Each mecanum wheel of a ladle truck has 16 barrel-shaped rollers. This part is the rigid body inside one: rubber outside, bearings inside. 1,280 a year.

From the roller's middle:

- Roller length: 146 mm at most. The tyre's outside radius is 40 mm in the middle and 31.5 at the ends; it needs 7 mm of rubber everywhere. It is pressed and cured on, and must not creep along or come off.
- Two sealed ball bearings, 42 mm outside, 16 wide, one at each end. Their inner rings are clamped by a nut against a tube between them, 114 mm long and 32 mm outside. The nut's force must not reach the balls.
- Load: 10.4 kN, the whole wheel load, on the middle.
- Greased for life; grit and water outside.

Seven millimetres of rubber at the ends sets the outside at 49 mm. That leaves 3.5 mm of steel round the bearings, whose seats are bored 41.98 mm for a light press. S355 tube is close to this shape, so the core is turned from it.

Between the seats the bore is 35 mm, which clears the inner tube and forms the shoulders. One seat is 16 mm deep, and its bearing is pressed home. The other is 16.3 deep: that bearing stops when its inner ring meets the tube, so its outer ring never touches the shoulder and the nut loads no balls.

Four grooves, 4 mm wide and 2.5 deep, key the rubber along the roller. They stay clear of the thin bearing seats. The worst section is at an inner groove, 13 mm from the middle: 5.2 kN × 52 mm gives 54 MPa.

The model, in CadQuery:

```python
"""Roller core. The first bearing is pressed against its shoulder, the second only as far as the tube, so that the nut loads no balls. The grooves key the tyre."""

import cadquery as cq

LEAD_IN = 1
WHEEL_R = 180
ROLLER_CIRCLE = 140
ROLLER_HALF = 73
CORE_R, CORE_BORE, CORE_KEYS, CORE_KEY_W, CORE_KEY_R = 24.5, 35, (-45, -15, 15, 45), 4, 22
RACE_D = 42
RACE_W = 16
RACE_PRESS = 0.02
RACE_IN, RACE_FLOAT = ROLLER_HALF - RACE_W, 0.3  # the second bearing's seat is bored this much deeper

ROLLER_R = WHEEL_R - ROLLER_CIRCLE


def roller_core_section():
    r, c = (RACE_D - RACE_PRESS) / 2, LEAD_IN / 2
    half = lambda shoulder: [(CORE_R, ROLLER_HALF), (r + c, ROLLER_HALF), (r, ROLLER_HALF - c), (r, shoulder), (CORE_BORE / 2, shoulder)]
    return [*half(RACE_IN - RACE_FLOAT), *[(x, -z) for x, z in half(RACE_IN)[::-1]]]


keys = (
    cq.Workplane("XZ")
    .pushPoints([((CORE_KEY_R + ROLLER_R) / 2, z) for z in CORE_KEYS])
    .rect(ROLLER_R - CORE_KEY_R, CORE_KEY_W)
    .revolve(360, (0, 0), (0, 1))
)

core = (
    cq.Workplane("XZ")
    .polyline(roller_core_section())
    .close()
    .revolve(360, (0, 0), (0, 1))
    .cut(keys)
)

result = core
```
